We need the coupling between a spindle and a vial rack that users lift off by hand for every load. It stays on the spindle, centres the rack, carries its 2 kg and drives it with up to 1.2 N m.

Datum: the spindle's shoulder, z = 0.
- Spindle: 12 mm below the shoulder; above it a 9.97 mm neck, 16 mm long, with a flat 0.5 mm deep from z = 0.5 to 5.5.
- A fixed 36 mm housing ends 1 mm below the shoulder.
- Rack hub, plastic: flat face at z = 6, bore 18 mm with a 0.5 mm chamfer, skirt 46 mm inside. A 3.1 mm hole, 5 mm deep, lies 12.5 mm from the axis for a driving pin. From z = 35 to 40 the hub closes to a 7 mm bore round the spindle's 6 mm end, and a nut on that end presses the hub down.

The rack must never jam when pulled up crookedly. Spills of water and alcohol occur. 150 a year.

A hub that comes off daily wants a hard seat that does not rust, so this is 303 stainless, turned and reamed from bar.

The flange is 32 mm wide and 6 mm thick: it carries the hub's face and stays clear of the 46 mm skirt. The pilot above it is 17.9 mm, 0.05 mm free on each side in the hub. It is only 3 mm long, then a cone narrows to 13 mm. After 3 mm of lift the hub is off the pilot, and after 4 mm it is off the driving pin, which is 10 mm long and stands 4 mm out of the flange. Then the hub has room to tilt, and the cone guides it back on. Until then its 7 mm top bore meets the spindle at a tilt of (0.5 + 0.05) / 33.5, or 0.9°, before the pin binds in its hole at 0.1 / 4, or 1.4°.

A 3 mm pin, pressed into a 2.98 mm hole 12.5 mm from the axis, drives the hub. At 1.2 N m it carries 1.2 / 0.0125 = 96 N, or 14 MPa in shear.

An M3 set screw at half the flange's height bears on the spindle's flat, so the seat stays in place when the rack is pulled off.

The part in build123d (millimetres):

```python
"""Rack seat."""

from build123d import *

DOWN = (Align.CENTER, Align.CENTER, Align.MAX)
PIN_FIT = 0.02  # the driving pin's hole is this much under


def steps(z, *rounds, edge=0.5):
    """Radius and height along a stepped shaft that starts at z; rounds are (diameter, end). Free edges are chamfered."""
    points = []
    for k, (d, end) in enumerate(rounds):
        r = d / 2
        points += [(r - edge, z), (r, z + edge)] if k == 0 or rounds[k - 1][0] < d - 4 * edge else [(r, z)]
        points += [(r, end - edge), (r - edge, end)] if k == len(rounds) - 1 or rounds[k + 1][0] < d - 4 * edge else [(r, end)]
        z = end
    return points


HEAD_SIDE = 88.5
HUB_SEAT = 102
SEAT_Z, SEAT_D, PILOT, CONE = 96, 32, (18, 3), (13, 8)  # the rack's steel seat stays on the spindle; its pilot is too short to wedge
DRIVE_PIN = (3, 10)
DRIVE_PIN_AT = (0, 12.5)
SPINDLE_NECK = 10


def bore(d, depth):
    Cylinder(d / 2, depth, align=DOWN, mode=Mode.SUBTRACT)


def half_section(outside, inside=()):
    """The face that is revolved about z, from the outer and the inner line, both rising."""
    inside = list(inside) or [(0, outside[0][1]), (0, outside[-1][1])]
    return Face(Wire.make_polygon([(r, 0, z) for r, z in [*outside, *inside[::-1]]]))


def through(d, outside):
    return [(d / 2, outside[0][1]), (d / 2, outside[-1][1])]


def on_side(y, z, x=HEAD_SIDE):
    return Pos(x, y, z) * Rot(0, 90, 0)


SEAT_T = HUB_SEAT - SEAT_Z
RACK_SEAT = [*steps(0, (SEAT_D, SEAT_T)), (PILOT[0] / 2 - 0.05, SEAT_T), (PILOT[0] / 2 - 0.05, SEAT_T + PILOT[1]), *steps(0, (CONE[0], SEAT_T + PILOT[1] + CONE[1]))[2:]]

with BuildPart() as seat:
    revolve(half_section(RACK_SEAT, through(SPINDLE_NECK, RACK_SEAT)), Axis.Z)
    with Locations((*DRIVE_PIN_AT, SEAT_T)):
        bore(DRIVE_PIN[0] - PIN_FIT, SEAT_T)
    with Locations(on_side(0, SEAT_T / 2, SEAT_D / 2)):
        bore(3, SEAT_D / 2)

result = seat.part
```
